This part hangs under a drone's deck, houses its tilt drive and circuit boards, and carries a tray.

- Datum: body centre on the deck's underside; x runs along this part toward the drone's rear right arm, and the +x end is called the rear.
- Deck screws: M2 at (±29, ±4.6). A turning 7 mm cup reaches 1 mm below the deck at the centre. A cable plug of 4.8 x 2.4 mm comes down at (35.5, 0).
- Tray below: M2 screws at x ±24 and ±31, y 0.
- The tilt drive enters from below on the tray. Its housing spans x -19.2 to 7.7 and is 14.4 mm wide; its motor reaches 47.5 mm above the tray.
- A board 45 mm high slides in from the rear. It is held from the +y side by M2 screws at x 20.3 and 36.3, z -29.2 and -45.2.
- Four sockets on the board, 11.9 mm high and centred at z -9.5, reach y -8.9. Their plugs come from the -y side.
- A hard landing pushes up through the tray with 300 N.
- Two a year.

A closed tube is stiff, and both open ends give access. Stock 19.05 x 50.8 mm aluminium 6063-T6 with 2 mm walls fits: the roof's inside stands 48.8 mm above the tray, 1.3 mm over the motor. I saw it to 82.5 mm and mill the openings.

- **Floor:** a well of 27.3 x 14.8 mm passes the drive with 0.2 mm all round. Four M2 threads take the tray.
- **Near wall:** the sockets reach past its inner face, so a notch 14.6 mm high runs out through the rear end. The boards can then slide out with their sockets on.
- **Far wall:** four 2.4 mm holes take the board's screws.
- **Roof:** four M2 threads, a 7.6 mm hole for the cup and 6.5 mm for the cable plug. Two 19 x 12.7 mm windows save weight.

Landings press the keel against the deck, so its screws don't carry the 300 N. Beside the notch, the walls see about 1 MPa.

The part in CadQuery (millimetres):

```python
"""Keel. Its origin is the middle of the tube, 25.4 mm under the deck's underside.

KEEL_Z, PORT_Z and BOARD_Z are heights from the arms' hinges, 7.56 mm over that underside.
"""

import cadquery as cq

TUBE = 12.7
TUBE_R = 0.4
SHEET = 1.21
HALF = TUBE / 2
M2_CLEAR = 2.4
SKIN_Z = HALF + SHEET
RELIEF_R = 3
DROP_X = 35.5
DROP_D = 6.5
KEEL_L, KEEL_W, KEEL_H, KEEL_WALL = 82.5, 19.05, 50.8, 2
KEEL_Z = -SKIN_Z - KEEL_H / 2
KEEL_SCREW_X, KEEL_SCREW_Y = 29, 4.6  # a key reaches them from above, through windows in the deck's upper plate
KEEL_SCREWS = [(x * KEEL_SCREW_X, y * KEEL_SCREW_Y) for x in (-1, 1) for y in (-1, 1)]
TRAY_SCREWS = [(x, 0) for x in (-31, -24, 24, 31)]
ROOF_X, ROOF_L, ROOF_W = 15.5, 19, 12.7  # two windows save weight in the keel's top, which the deck covers
WELL_PLAY, WELL_R = 0.2, 1.6  # the tilt drive enters through the keel's floor
PORT_L, PORT_H, PORT_Z = 33.5, 14.6, -17.1  # notch in the near wall, under the deck, for the arms' plugs
DRIVE_FRONT, DRIVE_REAR, DRIVE_W = -19.2, 7.7, 14.4
CUP_CLEAR = 7.6
BOARD_X = 28.3
BOARD_Z = -44.8
STACK = 16  # flight controller pattern, M2 on 16 x 16
STACK_HOLES = [(x * STACK / 2, y * STACK / 2) for x in (-1, 1) for y in (-1, 1)]


def tube(length, width, height, wall):
    bore = cq.Workplane("XY").box(length, width - 2 * wall, height - 2 * wall)
    return cq.Workplane("XY").box(length, width, height).edges("|X").fillet(TUBE_R).cut(bore)


def drive_well():
    """The opening in the keel's floor."""
    return (
        cq.Workplane("XY")
        .center((DRIVE_FRONT + DRIVE_REAR) / 2, 0)
        .rect(DRIVE_REAR - DRIVE_FRONT + 2 * WELL_PLAY, DRIVE_W + 2 * WELL_PLAY)
        .extrude(-KEEL_H)
        .edges("|Z")
        .fillet(WELL_R)
    )


roof_holes = (
    cq.Workplane("XY")
    .circle(CUP_CLEAR / 2)
    .pushPoints(KEEL_SCREWS)
    .circle(2 / 2)  # M2
    .extrude(KEEL_H)
)
drop_hole = cq.Workplane("XY").center(DROP_X, 0).circle(DROP_D / 2).extrude(KEEL_H)
roof_windows = (
    cq.Workplane("XY")
    .pushPoints([(-ROOF_X, 0), (ROOF_X, 0)])
    .rect(ROOF_L, ROOF_W)
    .extrude(KEEL_H)
    .edges("|Z")
    .fillet(RELIEF_R)
)
tray_holes = (
    cq.Workplane("XY")
    .pushPoints(TRAY_SCREWS)
    .circle(2 / 2)  # M2
    .extrude(-KEEL_H)
)
board_holes = (
    cq.Workplane("XZ")
    .center(BOARD_X, BOARD_Z - KEEL_Z)
    .pushPoints(STACK_HOLES)
    .circle(M2_CLEAR / 2)
    .extrude(-KEEL_W)
)
port = (
    cq.Workplane("XZ")
    .center(KEEL_L / 2, PORT_Z - KEEL_Z)
    .rect(2 * PORT_L, PORT_H)
    .extrude(KEEL_W)
    .edges("|Y")
    .fillet(WELL_R)
)

keel = (
    tube(KEEL_L, KEEL_W, KEEL_H, KEEL_WALL)
    .cut(roof_holes)
    .cut(drop_hole)
    .cut(roof_windows)
    .cut(drive_well())
    .cut(tray_holes)
    .cut(board_holes)
    .cut(port)
)

result = keel
```
